This part carries a small board relay and keeps its coil side 8 mm from its 250 V side. Heights z are from the board, x from mid-length.
- Two copper terminals, 0.3 thick and 8.5 wide, stand centred at x -12.7 and -7.7. Each has two 1 × 0.3 pins at y ±3.75. A 0.15 leaf covers the second one's +x face from z 2.2 up, but for a notch 1.6 wide at y 0, open below and reaching z 4.2.
- Coil pins, 0.5 × 0.3: x 12.3, y ±3.75.
- L-shaped iron frame, 1.6 thick: upright from x 0.2, 8.7 wide, narrowed to 8.2 below z 8.3 with 0.15 barbs at z 6.5, and to 7.4 below z 5. Foot 7.4 wide, underside z 1.7, to x 12.6. A 3.8 rivet head stands 0.4 below it at x 7.45. The coil's bobbin on the foot is 8.8 wide at its lower end, ends at x 12.8 and reaches down to z 1.9 on both sides of the foot's narrower toe.
- A slider 3.2 wide, underside z 11.8, crosses x -2.
- Cover: 29 × 13 outside, walls 1.05, lower rim z 3.9. Side windows 4.6 × 2.7 from z 6, at x 0.2. Inside, a partition 1.3 thick at x -3.6, slotted for the slider, hangs down to z 8.

Flux must stay out during wave soldering. Yearly need: 5,000,000.

Soldering heat, flame safety and many small seats in one piece point to injection-moulded glass-filled V-0 PBT, with 0.5° draft on the main walls.

A barrier 1.1 mm thick rises to z 17.6 between the two sides. Its slot ends 0.05 mm below the slider.

Each terminal slot is 0.9 mm wide at its mouth, so the steel that forms it is stout. A round rib in it overlaps the terminal by 0.08 mm and presses it against the upright wall, and the floor slopes to lead the pins into their holes. The frame slides down drafted grooves. Its barbs cut into ribs only 0.35 mm thick, which spares the walls from spreading, and four crush ribs grip its foot.

Side lugs have undersides sloped at 30°, so the cover's sprung walls draw themselves down. A notch under each takes a prising tool. Wells 0.4 mm deep underneath hold epoxy round the pins.

The part in FreeCAD (millimetres):

```python
"""Base. Origin on the board, in the middle."""

import FreeCAD as App
import Part
from FreeCAD import Vector
from math import radians, tan

LENGTH, HEIGHT = 29, 25.5
WIDTH = 13  # this and every other size across the relay (_W, _Y)
DRAFT, ROOT_R = 0.5, 0.2  # of the mouldings' walls and inside corners
CRUSH, CRUSH_R = 0.08, 0.8  # of a round rib that metal is pressed past, and its radius
PLAY, FIT = 0.2, 0.05  # of what moves and of what is pushed together, a side
PIN_Y = 3.75
FIXED_X = -12.7
MOVING_X, COIL_PIN_X = FIXED_X + 5, FIXED_X + 25
PIN_T, LOAD_PIN_W, COIL_PIN_W = 0.3, 1, 0.5
FOOT_L, FOOT_W, FOOT_Z = 0.9, 2, 0.3
LEDGE_Z, DECK_Z = 3.9, 6
DECK_L, DECK_W, WING_X = 26.8, 10.7, -2.8  # inside the cover's walls and partition
LIP_Z = 4.8  # the thin end walls that lap the cover's seam won't fill any higher
STEP_X, STEP_L, STEP_Z = -7.9, 3.2, 5.4
RIM_X, RIM_Z, SHROUD_X, SHROUD_Z = 8.8, 6.4, 3.4, 14.8
WING_Z, WING_H = 9, 3
BARRIER_X, BARRIER_T, BARRIER_Z, GUSSET_Z, RIB_L = -2.2, 1.1, 17.6, 15.6, 1.4
CATCH_X, LUG_L, LUG_H, LUG_LAND, LUG_OUT = 0.2, 4.1, 2.5, 1, 0.55
LUG_SLOPE, LUG_SPRING = 30, 0.1  # its underside keeps the cover's wall sprung so far, and so draws the cover down
NOTCH_X, NOTCH_L, NOTCH_W, NOTCH_Z = -0.9, 1.6, 1.6, 3.3
POCKET_X, POCKET_L, POCKET_W, POCKET_Y = -10.6, 1, 3.8, 2.5
SEAM_X, SEAM_L, SEAM_STEP = 1.5, 15.6, 0.05  # the panel that the mould's slide leaves on each side
FLOOR_Z, THROAT_W, ROOM_W, ROOM_X, ROOM_END = 1.7, 8.1, 9.3, 4.6, 13.05  # room for the magnet
GROOVE_L, GROOVE_W, GROOVE_Z = 1.9, 9, 5  # the yoke's grooves, at their drafted mouth
GRIP_T, GRIP_Y, GRIP_Z = 0.35, 4.1, 8  # a narrow rib in each, which a barb cuts without spreading the shroud
FOOT_RIB_XS = 5.8, 8.6  # ribs in the solid band grip the yoke's foot
SLOT_L, SLOT_W, SLOT_RIB_Z = 0.9, 8.9, 4.2  # slots for the fixed blade and the terminal, at their mouth
HOLLOW_X, HOLLOW_L, HOLLOW_W, HOLLOW_Z = -3.9, 3.2, 8.8, 5  # coring from below
WELL_W, WELL_H, FUNNEL_H = 10, 0.4, 0.5  # wells for the epoxy, and the lead-in of the pin holes
LOAD_HOLE, COIL_HOLE = (PIN_T + 2 * FIT, LOAD_PIN_W + 2 * FIT), (PIN_T + 4 * FIT, COIL_PIN_W + 4 * FIT)
CONTACT_WELL_X, CONTACT_WELL_L, COIL_WELL_L = (FIXED_X + MOVING_X) / 2, 6.2, 2
WALL = 1.05
CORNER_R = 0.35
SILL_Z = DECK_Z
YOKE_X = 0.2
YOKE_T = 1.6
CORE_X = 7.45
STAKE_D = 3.8
STAKE_H = 0.4
YOKE_FOOT_W = 7.4
CORE_Z = FLOOR_Z + YOKE_T
LEG_W = 3.2
STEM_H, STEM_Z = 3.6, 13.6
SKID_PLAY = 0.05


def pair(x, y):
    return (x, -y), (x, y)


def block(length, width, start, end, *centres, draft=DRAFT, radius=0):
    """Extrudes a rectangle at each centre from one height to another; it narrows that way by the draft."""
    height = abs(end - start)
    inset = height * tan(radians(draft))
    x, y = length / 2, width / 2
    # the wedge narrows along its own y, which is then turned up or down
    one = Part.makeWedge(-x, 0, -y, inset - y, inset - x, x, height, y, y - inset, x - inset)
    if radius:
        one = one.makeFillet(radius, [edge for edge in one.Edges if edge.CenterOfMass.y > 0.001])
    one = one.rotated(Vector(0, 0, 0), Vector(1, 0, 0), 90 if end > start else -90)
    return Part.makeCompound([one.translated(Vector(cx, cy, start)) for cx, cy in centres or [(0, 0)]])


def profile(points):
    """Extrudes an outline in x and z across the whole width."""
    corners = [Vector(x, -WIDTH / 2, z) for x, z in points]
    return Part.Face(Part.makePolygon(corners + corners[:1])).extrude(Vector(0, WIDTH, 0))


def crush_ribs(top, *centres):
    """Round ribs that stand on the base's floor, with a ramp at the top."""
    height = top - FLOOR_Z
    rib = Part.makeCylinder(CRUSH_R, height - 0.7).fuse(
        Part.makeCone(CRUSH_R, CRUSH_R - 0.4, 0.7, Vector(0, 0, height - 0.7))
    )
    # turned so that the seam is buried in the wall
    return Part.makeCompound([
        rib.rotated(Vector(0, 0, 0), Vector(0, 0, 1), 90 if y > 0 else -90).translated(Vector(x, y, FLOOR_Z))
        for x, y in centres
    ])


end, back, rib_x = DECK_L / 2, BARRIER_X + BARRIER_T, YOKE_X + YOKE_T

# deck and shroud, whose wings reach toward the cover's partition
base = profile([
    (-end, LEDGE_Z), (end, LEDGE_Z), (end, RIM_Z), (RIM_X, RIM_Z), (SHROUD_X, SHROUD_Z), (back, SHROUD_Z),
    (WING_X, WING_Z + WING_H), (WING_X, WING_Z), (BARRIER_X - 0.4, WING_Z), (BARRIER_X, WING_Z - 0.4),
    (BARRIER_X, DECK_Z), (-end, DECK_Z),
]).common(block(DECK_L, DECK_W, LEDGE_Z, HEIGHT, radius=CORNER_R))
top_edges = [
    edge for edge in base.Edges
    if edge.BoundBox.ZMin > SHROUD_Z - 0.01 and edge.BoundBox.YLength < 0.01
]
base = base.makeChamfer(0.25, top_edges)
base = base.cut(block(2 * (back - WING_X), GROOVE_W, SHROUD_Z, DECK_Z, (WING_X, 0)))

# band and feet
foot_x, foot_y = (LENGTH - FOOT_L) / 2, (WIDTH - FOOT_W) / 2
feet = block(FOOT_L, FOOT_W, 0, FOOT_Z, *pair(-foot_x, foot_y), *pair(foot_x, foot_y), draft=0)
base = base.fuse(block(LENGTH, WIDTH, FOOT_Z, LEDGE_Z)).fuse(feet)
for width, start, top in (WIDTH, FOOT_Z, LEDGE_Z), (DECK_W, LEDGE_Z, DECK_Z):
    base = base.cut(block(SEAM_L, 2 * SEAM_STEP, start, top, *pair(SEAM_X, width / 2), draft=0))

# barrier with its gussets, and the heads of the ribs behind the yoke
barrier = profile([
    (BARRIER_X, DECK_Z), (YOKE_X - PLAY, DECK_Z), (YOKE_X - PLAY, GUSSET_Z), (back - 0.15, BARRIER_Z),
    (BARRIER_X + 0.45, BARRIER_Z), (BARRIER_X + 0.1, GUSSET_Z),
])
slant = 0.6 / tan(radians(70))
heads = profile([
    (rib_x, SHROUD_Z - 0.3), (rib_x + RIB_L, SHROUD_Z - 0.3),
    (rib_x + RIB_L - slant, SHROUD_Z + 0.3), (rib_x + slant, SHROUD_Z + 0.3),
])
for part in barrier, heads:
    base = base.fuse(part.common(block(DECK_L, DECK_W - 0.6, DECK_Z, HEIGHT)))
base = base.removeSplitter()

# room for the magnet, grooves for the yoke, slot for the card
for x, x_end, width in (back, CORE_X, THROAT_W), (ROOM_X, ROOM_END, ROOM_W):  # the throat runs out inside the room
    base = base.cut(block(x_end - x, width, BARRIER_Z, FLOOR_Z, ((x_end + x) / 2, 0), radius=ROOT_R))
base = base.cut(block(GROOVE_L, GROOVE_W, BARRIER_Z, GROOVE_Z, (YOKE_X + YOKE_T / 2, 0)))
base = base.fuse(
    block(GRIP_T, GROOVE_W - 2 * GRIP_Y, GROOVE_Z, GRIP_Z, *pair(YOKE_X + YOKE_T / 2, GROOVE_W / 2), draft=0)
)
for x in FOOT_RIB_XS:
    base = base.fuse(crush_ribs(CORE_Z, *pair(x, YOKE_FOOT_W / 2 - CRUSH + CRUSH_R)))
base = base.cut(
    block(3, LEG_W + 4 * PLAY, BARRIER_Z, STEM_Z - STEM_H / 2 - SKID_PLAY, (back, 0), draft=2)
)
base = base.cut(
    Part.makeCylinder(STAKE_D / 2 + 0.3, STAKE_H + PLAY, Vector(CORE_X, 0, FLOOR_Z - STAKE_H - PLAY))
)

# step and coring of the deck
base = base.cut(block(STEP_L, WIDTH, DECK_Z, STEP_Z, (STEP_X, 0)))
base = base.cut(block(POCKET_L, POCKET_W, DECK_Z, FLOOR_Z, *pair(POCKET_X, POCKET_Y)))

# slots: a rib presses each haft against the upright wall, and the sloping floor leads its pins to their holes
for x in FIXED_X, MOVING_X:
    wall_x = x - PIN_T / 2
    slot = profile([
        (wall_x, FLOOR_Z), (wall_x + LOAD_HOLE[0], FLOOR_Z), (wall_x + SLOT_L - 0.1, FLOOR_Z + FUNNEL_H),
        (wall_x + SLOT_L, DECK_Z), (wall_x, DECK_Z),
    ]).common(block(LENGTH, SLOT_W, DECK_Z, FLOOR_Z, draft=2))
    base = base.cut(slot).fuse(crush_ribs(SLOT_RIB_Z, (x + PIN_T / 2 - CRUSH + CRUSH_R, 0)))

# the end walls are cut down to lips
for x, width in (-end, SLOT_W - 0.3), (end, ROOM_W - 0.6):
    base = base.cut(block(1.5, width, RIM_Z, LIP_Z, (x, 0)))

# underside: coring, wells and pin holes
base = base.cut(block(HOLLOW_L, HOLLOW_W, FOOT_Z, HOLLOW_Z, (HOLLOW_X, 0), radius=2 * ROOT_R))
for x, length in (CONTACT_WELL_X, CONTACT_WELL_L), (COIL_PIN_X, COIL_WELL_L):
    base = base.cut(block(length, WELL_W, FOOT_Z, FOOT_Z + WELL_H, (x, 0), draft=0))
for x, hole in (FIXED_X + FIT, LOAD_HOLE), (MOVING_X + FIT, LOAD_HOLE), (COIL_PIN_X, COIL_HOLE):
    base = base.cut(block(*hole, FLOOR_Z, FOOT_Z, *pair(x, PIN_Y), draft=0))
base = base.cut(
    block(*[size + 0.65 for size in COIL_HOLE], FLOOR_Z + 0.1, FLOOR_Z - FUNNEL_H, *pair(COIL_PIN_X, PIN_Y), draft=30)
)

# ramped lugs for the cover, and a notch under each to prise it off
root, crest, sill = DECK_W / 2 - 0.1, DECK_W / 2 + LUG_OUT, WIDTH / 2 - WALL + LUG_SPRING
corners = [
    Vector(CATCH_X - LUG_L / 2, y, z)
    for y, z in [
        *[(y, SILL_Z + (y - sill) * tan(radians(LUG_SLOPE))) for y in (root, crest)],
        (crest, SILL_Z + LUG_LAND), (root, SILL_Z + LUG_H),
    ]
]
lug = Part.Face(Part.makePolygon(corners + corners[:1])).extrude(Vector(LUG_L, 0, 0))
base = base.fuse(lug).fuse(lug.mirror(Vector(0, 0, 0), Vector(0, 1, 0)))
base = base.cut(block(NOTCH_L, 2 * NOTCH_W, SILL_Z, NOTCH_Z, *pair(NOTCH_X, WIDTH / 2), draft=0))

result = base.removeSplitter()
Part.show(result)
```
